- Closes the spring can of a robot arm's counterbalance, holds the springs in and guides the rod that compresses them.
- Datum: the can's mouth face, outward positive.
- Can: 292 outside, bore 252, eight M10 threads on a circle of 272, the first at 22.5°.
- Three nested springs press outward on the cover at -6, with 16 to 29 kN together. The largest is 248 outside; the smallest has a bore of 120 and must be centred.
- Rod: 40, sliding 183 through two bronze bushes, 40 x 46 x 30.
- The piston comes no nearer than -245.
- The eye on the rod's outer end comes in to +42, and two spanner flats on the rod, 36 across, to +25.
- Dust, splashes, 0 to 45 °C.
- 1,000 a year.

The cover is a thick disc with a long guide tube, under up to 29 kN. As a ductile iron sand casting it needs little turning, where bar stock 292 mm across would mostly become chips.

The rod is guided better the further its bushes stand apart. Outside there are only 42 mm before the eye arrives, so the neck ends at 36. The guide grows inward instead, as a 70 mm tube down to -90, inside the smallest spring and far from the piston. The bushes' middles are then 74 mm apart. Between them the bore opens to 42 mm, so the rod touches no iron.

Unwiped, the rod would carry dust and water into the bushes. So the neck has a 50 mm seat from 14 outward for a pressed-in wiper, 40 x 50 x 7. Its lip ends at 24, 1 mm short of the rod's flats. The outer bush ends at 14, behind the wiper. Without one it could end at 22, with the bushes' middles 82 mm apart, but they would wear on grit. The lip passes over the flats when the cover goes on, so the rod's designer is asked to round their edges by 0.5 mm.

A step of 119 mm centres the smallest spring. The springs bear on the face of a 251.9 mm spigot, which centres the cover in the can.

The flange is 22 mm thick. Its screw heads are sunk 10 mm, which leaves 12 mm under them. Each screw carries 29 / 8 = 3.6 kN.

The springs gain 13 kN over 183 mm, or 71 N/mm, so even at 16 kN they are 225 mm from slack. Whoever undoes the screws outside a press is shot at by the cover. So the pattern has raised letters, 8 mm tall, on the flange's outer face: "SPRINGS UNDER LOAD" on one side of the neck and "OPEN ONLY IN A PRESS" on the other. That face stays as cast.

CAD program (CadQuery, mm):

```python
"""Balancer cover."""

import cadquery as cq

LEAD_IN = 0.5
CAN_R = 146
CAN_COVER_T = 22
WARNING = ((62, "SPRINGS UNDER LOAD"), (-62, "OPEN ONLY IN A PRESS"))  # each line's middle along Y
LETTER_HIGH, LETTER_WIDE, LETTER_PITCH, LETTER_STROKE, LETTER_RAISE = 8, 6.5, 8.5, 1.5, 1
# A letter's strokes run through the points of a grid, two steps across and four up
LETTERS = {" ": (), "A": ("00 04 24 20", "02 22"), "D": ("00 04 14 23 21 10 00",), "E": ("24 04 00 20", "02 22"), "G": ("24 04 00 20 22 12",),
           "I": ("10 14",), "L": ("04 00 20",), "N": ("00 04 20 24",), "O": ("00 04 24 20 00",), "P": ("00 04 24 22 02",),
           "R": ("00 04 24 22 02", "12 20"), "S": ("24 04 02 22 20 00",), "U": ("04 00 20 24",), "Y": ("04 12 24", "12 10")}


def raised_letters(lines):
    """Lines of cast letters on the flange's outer face; each stroke is a row of bars."""
    bars = []
    across, up = (LETTER_WIDE - LETTER_STROKE) / 2, (LETTER_HIGH - LETTER_STROKE) / 4
    for y, words in lines:
        for k, letter in enumerate(words):
            x = (k - (len(words) - 1) / 2) * LETTER_PITCH
            for stroke in LETTERS[letter]:
                points = [cq.Vector(x + (int(u) - 1) * across, y + (int(v) - 2) * up, CAN_COVER_T - 1) for u, v in stroke.split()]
                for p, q in zip(points, points[1:]):
                    bar = (
                        cq.Workplane(cq.Plane(origin=(p + q) * 0.5, xDir=q - p, normal=(0, 0, 1)))
                        .rect((q - p).Length + LETTER_STROKE, LETTER_STROKE)
                        .extrude(1 + LETTER_RAISE)
                    )
                    bars.append(bar.val())
    return cq.Workplane("XY").newObject(bars)


# (radius, z); edges that stand out are chamfered
outer = [
    (35 - LEAD_IN, -90), (35, -90 + LEAD_IN), (35, -14),
    (59.5 - LEAD_IN, -14), (59.5, -14 + LEAD_IN), (59.5, -6),
    (125.95 - LEAD_IN, -6), (125.95, -6 + LEAD_IN), (125.95, 0),
    (CAN_R - LEAD_IN, 0), (CAN_R, LEAD_IN), (CAN_R, CAN_COVER_T - LEAD_IN), (CAN_R - LEAD_IN, CAN_COVER_T),
    (38, CAN_COVER_T), (38, 36 - LEAD_IN), (38 - LEAD_IN, 36),
]
# The bore, from inside: a bush, the relief, the other bush, and the seat of the rod's wiper
bore = [
    (23 + LEAD_IN, -90), (23, -90 + LEAD_IN), (23, -60),
    (21 + LEAD_IN, -60), (21, -60 + LEAD_IN), (21, -16 - LEAD_IN), (21 + LEAD_IN, -16),
    (23, -16), (23, 14 - LEAD_IN), (23 + LEAD_IN, 14),
    (25, 14), (25, 36 - LEAD_IN), (25 + LEAD_IN, 36),
]

cover = (
    cq.Workplane("XZ")
    .polyline(outer + bore[::-1])
    .close()
    .revolve(360, (0, 0, 0), (0, 1, 0))
)

cover = (
    cover.copyWorkplane(cq.Workplane("XY", origin=(0, 0, CAN_COVER_T)))
    .polarArray(272 / 2, 22.5, 360, 8)
    .cboreHole(11, 17, 10)
)

result = cover.union(raised_letters(WARNING))
```
